The bow planes of a model submarine turn on one cross shaft, worked by a pushrod. Design the lever between the two; 1,000 a year. Datum: the shaft's axis where it crosses the pushrod's plane, measuring along the shaft.
- Shaft: 3 mm stainless spring steel. A flat, 0.5 mm deep, runs from the datum to 8 mm inboard, which is to starboard, and faces aft when the planes are level. The shaft is slid in from the side during assembly, and the lever must come off again.
- Pushrod clevis: gap 2.2 mm, 2 mm pin, centred on the datum plane. The pin sits 13 mm from the shaft's axis, straight below it when the planes are level.
- Swing ±25°.
- Load: the servo can push with 27 N when stalled, which makes 0.35 N m at the shaft.
- It works in flooded space, in fresh or chlorinated water.

The lever must grip a flat and come off again, so a grub screw holds it. That needs a thread that doesn't corrode into its screw: brass, milled from square bar.

To hold 0.35 N m on a flat only 2.2 mm wide, the screw must press with about 0.35/0.0011 = 320 N, which an M3 gives. The hub is 9 mm across, so the screw has nearly 3 mm of thread. It is 8 mm long, to keep the lever square on a bore of 3.1 mm, and the screw sits 4 mm inboard of the datum, halfway along the flat.

The arm is 2 mm thick, which leaves 0.2 mm of play in the clevis, and tapers from the hub to a tip of 2.8 mm radius. Where it leaves the hub it is 7.9 mm high, and 27 N at 8.5 mm bend it to about 11 MPa. The pin's hole is 2.1 mm, for little lost motion.

The part in build123d (millimetres):

```python
"""Plane lever. z = 0 is the arm's outboard face, 1 mm outboard of the datum; z points inboard, x down to the pin, and -y aft, where the screw enters."""

import math
from build123d import *

LEVER_ARM, LEVER_HUB_D, LEVER_HUB = 13, 9, 8
ARM_T = 2
PIN_HOLE = 2.2
LEVER_SCREW_Z = 5
LEVER_TIP_R, LEVER_BORE = 2.8, 3.1
UP = (Align.CENTER, Align.CENTER, Align.MIN)


def lever_outline():
    lean = math.degrees(math.asin((LEVER_HUB_D / 2 - LEVER_TIP_R) / LEVER_ARM))
    with BuildSketch() as outline:
        with BuildLine():
            hub = CenterArc((0, 0), LEVER_HUB_D / 2, 90 - lean, 180 + 2 * lean)
            tip = CenterArc((LEVER_ARM, 0), LEVER_TIP_R, 270 + lean, 180 - 2 * lean)
            Line(hub @ 1, tip @ 0)
            Line(tip @ 1, hub @ 0)
        make_face()
    return outline.sketch


with BuildPart() as lever:
    extrude(lever_outline(), amount=ARM_T)
    Cylinder(LEVER_HUB_D / 2, LEVER_HUB, align=UP)
    Hole(LEVER_BORE / 2)
    with Locations((LEVER_ARM, 0)):
        Hole(PIN_HOLE / 2 - 0.05)
    with BuildSketch(Plane.XZ):  # M3 for the grub screw
        with Locations((0, LEVER_SCREW_Z)):
            Circle(1.5)
    extrude(amount=LEVER_HUB_D, mode=Mode.SUBTRACT)

result = lever.part
```
